- Job: lower cross member between two upright rail beds, and seat for the bearing housing of a robot's lift screw.
- Datum: screw axis and the housing's lower face; heights go up.
- Beds: from 145 to 212 mm either side, back faces 38 mm behind the axis, starting 6 mm up.
- Housing: 152 mm wide, 74 mm high, foot 40 mm behind the axis. M12 screws at ±60 mm, 17 and 57 mm up; 10 mm dowels at ±60, 37 mm up.
- A 120 mm round brake stands on the housing, from 74 to 114 mm up.
- Two end stops in front: M10 screws at ±112 mm, 89 and 109 mm up, put in from behind.
- A cover lies 69 mm behind the axis. Its lower corners are cut off aslant: 63 mm behind the axis and 3 mm up, it comes in to 210 mm either side.
- Pull on the screw: 30 kN upward at peak.
- 150 a year.

The screw's pull must reach both beds, and its housing must sit true to the rails. I laser cut the wall from 25.4 mm S235, 424 × 122 mm, and weld it across the beds' backs.

After welding, a band 164 mm wide is milled 2 mm deep for the housing, in the same setting as the rail seats. That also brings the face to 40 mm behind the axis.

The brake reaches into the wall, so a notch 108 mm wide is cut from the top. It leaves a strip 68 mm high. Each screw column brings 15 kN, 85 mm from the bed: 15,000 × 85/(23.4 × 68²/6) = 71 MPa.

The housing's M12 holes are tapped right through. The end stops' M10 heads are sunk 10.5 mm, so they don't stand out towards the cover. The wall's lower corners are cut off to pass the cover's.

The part in CadQuery (millimetres):

```python
"""Rear wall. The lift ladder's lower member. It lies on the beds at z = 0, where a band is milled for the screw's housing.

x runs across from the screw's axis, and y is the height above the ground that the robot stands on: the housing's lower face is at y = 445.05.
z points to the rear, and z = 0 lies 38 behind the screw's axis."""

import math
import cadquery as cq

PLATE_19 = 19.05
PLATE_25 = 25.4
ELBOW_Z = 1995
UPRIGHT = 1120  # between the pins of the long sides of the parallelogram
TAIL = 280  # its short sides
SHANK = 230  # from the link pin down to the foot pin
DROOP = 33  # the forearm below level
TAIL_Z = ELBOW_Z + TAIL * math.sin(math.radians(DROOP))
LINK_Z = TAIL_Z - UPRIGHT
HEEL_Z = LINK_Z - SHANK
LIFT_RANGE = (-280, 205)
PLATFORM_Z = 358
FLOOR_Z = PLATFORM_Z + PLATE_19
WALL_Y = 215
BED_T = 22
BED_SHIM = (30, 25, 3)  # between ladder and wall at each screw; the stack is made up to the gap that the welded frame leaves
LADDER_Y = WALL_Y - BED_SHIM[2]
LIFT_SEAT_X = -388
BED_BACK_X = LIFT_SEAT_X - BED_T
BUFFER_H = 40
END_STOP_SCREWS = [(0, 10), (0, 30)]
LIFT_BUFFER_Y = 112
REAR_WALL_TOP = 570
REAR_WALL_CORNER = (190, 500)
POST_H = 68
POST_TOP = FLOOR_Z + POST_H
LIFT_SCREW_X = -372
HOUSINGS = {  # pillow blocks for the angular contact bearings; foot and crest are measured from the axis
    "Lift": dict(foot=40, crest=36, ends=(-76, 76), height=74, bolts=[(y, z) for y in (-60, 60) for z in (-17, -57)], dowels=[(-60, -37), (60, -37)], screw=80)}
END_STOP_SUNK = 10.5
BRACKET_Z = 87
DOWEL_SEAT = 9.98
CLEAR = {3: 3.4, 4: 4.5, 5: 5.5, 6: 6.6, 8: 9, 10: 11, 12: 13.5}
SINK = {5: 9.5, 6: 11, 8: 14, 10: 17.5, 12: 19}  # counterbores for ISO 4762 heads

housing = HOUSINGS["Lift"]
LIFT_SEAT_DEPTH, LIFT_SEAT_HALF = BED_BACK_X - LIFT_SCREW_X + housing["foot"], housing["ends"][1] + 6
LIFT_STOP_Z = HEEL_Z + BRACKET_Z + LIFT_RANGE[0] - BUFFER_H
LIFT_STOP_SCREWS = [(side * LIFT_BUFFER_Y + y, LIFT_STOP_Z - z) for side in (-1, 1) for y, z in END_STOP_SCREWS]


def blind(diameter, depth, point=140):
    """A hole that runs up from z = 0 and ends in the drill's point."""
    r = diameter / 2
    tip = depth + r / math.tan(math.radians(point / 2))
    return cq.Workplane("XZ").polyline([(0, 0), (r, 0), (r, depth), (0, tip)]).close().revolve(360, (0, 0), (0, 1))


# Seen from behind, with heights from the ground; the notch passes the brake.
notch, (narrow, wide) = POST_TOP + housing["height"] - 3, REAR_WALL_CORNER
half = [(narrow, POST_TOP + 3), (LADDER_Y, wide), (LADDER_Y, REAR_WALL_TOP), (54, REAR_WALL_TOP), (54, notch)]
outline = half + [(-x, y) for x, y in half[::-1]]

bolts, pins = [[(-y, POST_TOP - z) for y, z in housing[kind]] for kind in ("bolts", "dowels")]

wall = (
    cq.Workplane("XY")
    .polyline(outline).close()
    .extrude(PLATE_25)
    .edges("|Z").edges(cq.selectors.BoxSelector((-55, REAR_WALL_TOP - 1, 0), (55, REAR_WALL_TOP + 1, PLATE_25)))
    .fillet(5)
    .edges("|Z").edges(cq.selectors.BoxSelector((-55, notch - 1, 0), (55, notch + 1, PLATE_25)))
    .fillet(12)
)

seat = cq.Workplane("XY").box(2 * LIFT_SEAT_HALF, REAR_WALL_TOP + 1, LIFT_SEAT_DEPTH, centered=(True, False, False))
wall = wall.cut(seat)

for x, y in pins:
    wall = wall.cut(blind(DOWEL_SEAT, 18).translate((x, y, LIFT_SEAT_DEPTH)))

rear = cq.Workplane("XY", origin=(0, 0, PLATE_25))
wall = wall.copyWorkplane(rear).pushPoints(bolts).hole(12)
result = wall.copyWorkplane(rear).pushPoints(LIFT_STOP_SCREWS).cboreHole(CLEAR[10], SINK[10], END_STOP_SUNK)
```
